Between a fan's motor and the three arms that hold it in the drum we need one connecting piece. It must come out forward with the motor, while the arms stay behind.

Datum: the axis and the front face of the motor's ears. Angles run anticlockwise from the first arm, seen from the front.

- Motor: a 139 mm body stands 30 mm forward of the datum. The ears have four 5.5 mm holes on a 158 mm circle, at 6, 96, 186 and 276°.
- Arms, 120° apart: each offers a flat face, parallel to its radial line and 8.5 mm anticlockwise of it. It starts at radius 94 and runs from 14 to 44 mm behind the datum. Two 5.5 mm holes sit at radius 102, 21 and 37 mm behind.
- An M4 earth connection is needed.

The load is 37 N of weight and 0.6 N·m. Air flows past on the outside, between the wheel's 146 mm dome and the drum's 300 mm bore, so block little of it. Yearly need: 20,000.

A flat ring with three lugs bent back does the whole job in one stamping. I choose 3 mm DC01 from a progressive die, with black-passivated zinc plate, which resists rust and still conducts for the earth.

The bore of 143 mm passes the motor's body with 2 mm a side. The outside of 182 mm leaves 9 mm of metal beyond the ear holes. More would choke the air, since the ring already covers about a sixth of the open area round the wheel's dome.

Each lug is 16 mm wide, centred on radius 102, and reaches 44 mm back, the full depth of the arm's face. If one lug took all the weight across its thin side, it would see 37 × 21 / ((16 − 5.5) × 3²/6) = 49 MPa through its first bolt hole, about a third of the 140 MPa at which the softest DC01 yields. Rounded reliefs beside the lugs keep the bend from tearing into the ring. All bolt holes are 5.5 mm for M5, so the motor can be centred before tightening. A 4.5 mm hole takes the earth screw.

CAD program (FreeCAD, mm):

```python
"""Motor ring."""

import math

import FreeCAD as App
import Part
from FreeCAD import Vector

STRIP_T = 3
BEND_R = 2
BOLT_HOLE = 5.5
M4_HOLE = 4.5
MOUNT_DEPTH, MOUNT_D, MOUNT_BORE = 120, 182, 143
ARMS, ARM_ANGLE, ARM_W, ARM_DEPTH, ARM_FLAT, ARM_CORNER = 3, 54, 30, 134, 3.5, 3
LUG_R, LUG_W, EAR_W = 102, 16, 13
LUG_Y = ARM_FLAT + BEND_R + STRIP_T  # where arm and lug meet, beside the arm's radial line
LUG_DEPTHS = (ARM_DEPTH + 7, ARM_DEPTH + ARM_W - 7)
BOND_ANGLE, BOND_R = 285, 81  # the frame's earth stud
MOTOR_PCD = 158
MOTOR_ANGLE = 60

Z_AXIS = Vector(0, 0, 1)


def around(shape):
    """Copies of the shape, one for each arm."""
    return [shape.rotated(Vector(), Z_AXIS, k * 360 / ARMS) for k in range(ARMS)]


def mount_plate(lug_end):
    """The ring with its three ears, whose tongues run clockwise as far as lug_end."""
    inner, root = LUG_R - LUG_W / 2, LUG_Y + STRIP_T + BEND_R + STRIP_T
    # turned so that the circle's seam falls inside an ear
    plate = Part.makeCylinder(MOUNT_D / 2, STRIP_T).rotated(Vector(), Z_AXIS, 15)
    points = [(MOTOR_PCD / 2, root), (inner, root), (inner, lug_end), (inner + LUG_W, lug_end),
              (inner + LUG_W, root + EAR_W), (MOTOR_PCD / 2, root + EAR_W)]
    outline = Part.makePolygon([Vector(x, y, 0) for x, y in points + points[:1]])
    ear = Part.Face(outline).extrude(Vector(0, 0, STRIP_T))
    plate = plate.multiFuse(around(ear)).removeSplitter()

    # the tongue ends stay sharp
    sharp = [math.hypot(x, lug_end) for x in (inner, inner + LUG_W)]

    def is_corner(edge):
        c = edge.CenterOfMass
        upright = edge.BoundBox.ZLength > STRIP_T / 2
        return upright and all(abs(math.hypot(c.x, c.y) - r) > 0.1 for r in sharp)

    return plate.makeFillet(STRIP_T / 2, [e for e in plate.Edges if is_corner(e)])


bend, end = LUG_Y + STRIP_T + BEND_R, MOUNT_DEPTH - ARM_DEPTH - ARM_W


def lug_point(y, z):
    return Vector(LUG_R - LUG_W / 2, y, z)


def bend_point(radius):
    """The middle of the bend's arc of this radius."""
    d = radius * math.sqrt(0.5)
    return lug_point(bend - d, -BEND_R + d)


inside = Part.Arc(lug_point(bend, 0), bend_point(BEND_R), lug_point(LUG_Y + STRIP_T, -BEND_R))
outside = Part.Arc(lug_point(LUG_Y, -BEND_R), bend_point(BEND_R + STRIP_T), lug_point(bend, STRIP_T))
profile = Part.Wire([
    Part.makeLine(lug_point(bend + STRIP_T / 4, 0), lug_point(bend, 0)),
    inside.toShape(),
    Part.makeLine(lug_point(LUG_Y + STRIP_T, -BEND_R), lug_point(LUG_Y + STRIP_T, end)),
    Part.makeLine(lug_point(LUG_Y + STRIP_T, end), lug_point(LUG_Y, end)),
    Part.makeLine(lug_point(LUG_Y, end), lug_point(LUG_Y, -BEND_R)),
    outside.toShape(),
    Part.makeLine(lug_point(bend, STRIP_T), lug_point(bend + STRIP_T / 4, STRIP_T)),
    Part.makeLine(lug_point(bend + STRIP_T / 4, STRIP_T), lug_point(bend + STRIP_T / 4, 0)),
])
lug = Part.Face(profile).extrude(Vector(LUG_W, 0, 0))
corners = [e for e in lug.Edges
           if e.BoundBox.ZMax < end + 0.1 and e.BoundBox.YLength > STRIP_T / 2]
lug = lug.makeFillet(ARM_CORNER, corners)
for d in LUG_DEPTHS:
    lug = lug.cut(Part.makeCylinder(BOLT_HOLE / 2, 2 * LUG_Y,
                                    Vector(LUG_R, 0, MOUNT_DEPTH - d), Vector(0, 1, 0)))


def plate_hole(diameter, radius, angle):
    """A cutter through the plate, at this radius and angle from the ring's axis."""
    a = math.radians(angle)
    return Part.makeCylinder(diameter / 2, STRIP_T,
                             Vector(radius * math.cos(a), radius * math.sin(a), 0))


holes = [Part.makeCylinder(MOUNT_BORE / 2, STRIP_T)]
holes += [plate_hole(BOLT_HOLE, MOTOR_PCD / 2, MOTOR_ANGLE - ARM_ANGLE + k * 90) for k in range(4)]
holes.append(plate_hole(M4_HOLE, BOND_R, BOND_ANGLE - ARM_ANGLE))

ring = mount_plate(bend).cut(holes)
ring = ring.multiFuse(around(lug)).removeSplitter()

result = ring
Part.show(result)
```
